The middle wheels of a six-wheeled pipe crawler touch down only when it crosses a step, and then have to grip wet pipe. Each needs a tread on an aluminium hub whose drum is 80 mm in diameter and 25 mm wide, measured outward from its inner face. The neighbouring wheels are 132 mm in diameter with axles 126 mm away, in the same plane, and on a flat floor they hold this axle 66 mm up. Pipes start at 250 mm bore, so the wall rises toward the outer side of the wheel. One wheel may bear 140 N and pull with 85 N, in sewage and grit. Quantity: 400 a year.

A radius of 60 mm would touch the neighbouring wheels, so the tyre has 55 mm, which leaves 5 mm of air and stands 11 mm clear of a flat floor. Natural rubber is compression-moulded straight onto the hub and bonded there. The bond has ample area: 117 N at the drum on about 6,000 mm² is 0.02 MPa.

The tyre is 24 mm wide. The inner 8 mm is a smooth band at full diameter. Outside it, eighteen lugs 9 mm wide stand about 5 mm high, with gaps that let slime escape. They fall away by 7 mm in radius toward the outer side, to follow the rising pipe wall. Their outer edges are chamfered by 1.5 mm. At least 3 mm of rubber covers the drum between the lugs.

CAD program (CadQuery, mm):

```python
"""Middle tyre."""

import cadquery as cq

HUB_D = 80
HUB_FACE = 76
HUB_END = 101
MIDDLE_TYRE_D = 110
MIDDLE_LUGS = 18
TYRE_BAND = 8
LUG_W = 9
LUG_HIGH = 5

d = MIDDLE_TYRE_D
lugs = MIDDLE_LUGS
taper = 7

r, bore, band, end = d / 2, HUB_D / 2, TYRE_BAND, HUB_END - HUB_FACE - 1

part = (
    cq.Workplane("XZ")
    .polyline([
        (bore, 0), (r - 1, 0), (r, 1), (r, band),
        (r - LUG_HIGH - 1, band), (r - taper - LUG_HIGH, end), (bore, end),
    ])
    .close()
    .revolve(360, (0, 0, 0), (0, 1, 0))
)

lug = (
    cq.Workplane("XZ", origin=(0, LUG_W / 2, 0))
    .moveTo(r - 1, band - 1)
    .threePointArc((r - 0.38 * taper, (band + end) / 2), (r - taper, end - 0.5))
    .lineTo(bore + 1, end - 0.5)
    .lineTo(bore + 1, band - 1)
    .close()
    .extrude(LUG_W)
    .edges("%CIRCLE")
    .chamfer(1.5)
)

for i in range(lugs):
    part = part.union(lug.rotate((0, 0, 0), (0, 0, 1), i * 360 / lugs))

result = part
```
